- Fixed centre of a wheel-hub motor: holds stator, brake and sensor board on a still axle.
- Datum: the inner clamping face, on the axle's axis; z outward.
- Axle: 20 mm, with a 6 mm key toward -y. A nut clamps this part between z = 0 and a bearing's inner ring (23.8 across) at z = 22.2.
- Cables already stand out of an 8 mm port toward +y at z = 4.2 when the part slides on from the outer end.
- At z = 0 the part bears on a fixed sheet guard, which keeps the cables off the turning cover. It is flat to a 2 mm bend at 31 across, then rises at 45° to z = 4.3 and runs out flat to 62 across.
- Stator: bore 80, from z = 14.2 to 28.2.
- Brake: 72 outside, 42 bore, seated at z = 13.2, three M3 threads on a 60 circle.
- Sensor board: outer face at z = 8.2, M3 screws at (±12, 33); the brake's wires pass at (0, 31).
- The turning rotor hub starts at z = 21.2, bore 29.
- Torque: 2.8 N m peak; 200 a year.

The stator must run true to the axle, because the rotor turns close round it. Bore and stator seat are therefore turned in one chucking, from 6061.

The stator sits on a 79.94 mm seat, which leaves 0.06 for retaining compound, against an 85 mm shoulder. At 2.8 N m the bond carries only 70 N. The key carries 280 N, about 14 MPa on its side.

A 5 mm web joins rim and hub. The brake lies in a 74 mm recess inside the stator, so it adds little length, and its screws come countersunk from behind. The sensor board screws to the web's other side, and a 7 mm hole passes the brake's wires.

The hub is 36 mm across, and steps down to 23.6 for its last 2 mm. There it enters the rotor's bore and touches only the bearing's inner ring. At the inner end it is 29 mm across for 1 mm and then widens at 45°, which keeps it 1.4 mm off the guard's slope. An 8 mm slot, open toward the inner end, slides over the cables at the port.

CAD program (build123d, mm):

```python
"""Stator carrier. Keyed on the axle between two bearings; holds stator, brake and Hall board. Its open slot slides over the cores that stand out of the axle. Here z counts from the axle's foot, so the inner clamping face, the brief's datum, lies at z = 30.8."""

import math
from build123d import *

def sin(angle):
    return math.sin(math.radians(angle))


def cos(angle):
    return math.cos(math.radians(angle))


def circle_of(diameter, count, start=0):
    """Places on a bolt circle."""
    return [(diameter / 2 * cos(start + 360 * k / count), diameter / 2 * sin(start + 360 * k / count)) for k in range(count)]


def pair(x, y):
    return [(-x, y), (x, y)]


CLEAR = {3: 3.4, 4: 4.5, 5: 5.5, 6: 6.6, 8: 9, 10: 11}  # ISO 273 medium
SINK = 2.24  # ISO 10642 head across, per diameter
LEAD_IN = 0.5
BOND = 0.06  # room for retaining compound
KEY_W = 6
KEY_ROOF = 12.9
B6005 = (25, 47, 12, 32)
B6804 = (20, 32, 7, 23.8)
AXLE_D = 20
AXLE_PORT = 8
INNER_BEARING_Z = 18
ROTOR_BEARING_Z = 53
STACK_START = INNER_BEARING_Z + B6005[2]
STATOR_BORE = 80
STATOR_Z = 45
STATOR_L = 14
CARRIER_HUB, CARRIER_WEB, CARRIER_BORE, CARRIER_COLLAR = 36, (39, 44), 74, 85
CORE_GUARD_T = 0.8
CARRIER_NOSE = 29
CARRIER_START = STACK_START + CORE_GUARD_T
BRAKE_PCD = 60
HALL_SCREWS = pair(12, 33)
BRAKE_LEAD_Y = 31
LEAD_PORT = 7
UP = (Align.CENTER, Align.CENTER, Align.MIN)
DOWN = (Align.CENTER, Align.CENTER, Align.MAX)


def top(z):
    """A face that looks along +z."""
    return Plane.XY.offset(z)


def under(z):
    """A face that looks along -z; y changes its sign on it."""
    return Plane((0, 0, z), x_dir=(1, 0, 0), z_dir=(0, 0, -1))


def flipped(spots):
    return [(x, -y) for x, y in spots]


def section(*corners):
    """Half section of a turned piece, from (diameter, z) corners; a third number is a chamfer there."""
    points, outline = [Vector(corner[0] / 2, corner[1]) for corner in corners], []
    for k, (point, corner) in enumerate(zip(points, corners)):
        neighbours = (points[k - 1], points[(k + 1) % len(points)])
        outline += [point + (other - point).normalized() * corner[2] for other in neighbours] if len(corner) > 2 else [point]
    with BuildSketch(Plane.XZ) as sketch:
        Polygon(*outline, align=None)
    return sketch.sketch


def holes(face, spots, diameter, depth):
    with Locations(face), Locations(*spots):
        Cylinder(diameter / 2, depth, align=DOWN, mode=Mode.SUBTRACT)


def countersunk(face, spots, size, depth):
    holes(face, spots, CLEAR[size], depth)
    with Locations(face), Locations(*spots):
        Cone(size / 2, SINK * size / 2, (SINK - 1) * size / 2, align=DOWN, mode=Mode.SUBTRACT)


BRAKE_SCREWS = circle_of(BRAKE_PCD, 3, 30)


def keyway(start, end):
    """DIN 6885 keyway in a hub on the axle, toward -y."""
    with Locations((0, -KEY_ROOF / 2, start)):
        Box(KEY_W, KEY_ROOF, end - start, align=UP, mode=Mode.SUBTRACT)


bore, core, (web, floor), end = AXLE_D + 0.02, STATOR_BORE - BOND, CARRIER_WEB, STATOR_Z + STATOR_L
neck, outer, hub = CARRIER_START + 1, B6804[3] - 0.2, ROTOR_BEARING_Z - 2
with BuildPart() as part:
    revolve(section((bore, CARRIER_START, LEAD_IN), (CARRIER_NOSE, CARRIER_START), (CARRIER_NOSE, neck), (CARRIER_HUB, neck + (CARRIER_HUB - CARRIER_NOSE) / 2), (CARRIER_HUB, web),
                    (CARRIER_COLLAR, web, LEAD_IN), (CARRIER_COLLAR, STATOR_Z), (core, STATOR_Z), (core, end, LEAD_IN), (CARRIER_BORE, end), (CARRIER_BORE, floor), (CARRIER_HUB, floor),
                    (CARRIER_HUB, hub), (outer, hub), (outer, ROTOR_BEARING_Z), (bore, ROTOR_BEARING_Z)), Axis.Z)
    keyway(STACK_START, ROTOR_BEARING_Z)
    with Locations((0, CARRIER_HUB / 2, STACK_START)):
        Box(AXLE_PORT, CARRIER_HUB, web - STACK_START, align=UP, mode=Mode.SUBTRACT)
    countersunk(under(web), flipped(BRAKE_SCREWS), 3, floor - web)
    holes(top(floor), HALL_SCREWS, 3, floor - web)
    holes(top(floor), [(0, BRAKE_LEAD_Y)], LEAD_PORT, floor - web)

result = part.part
```
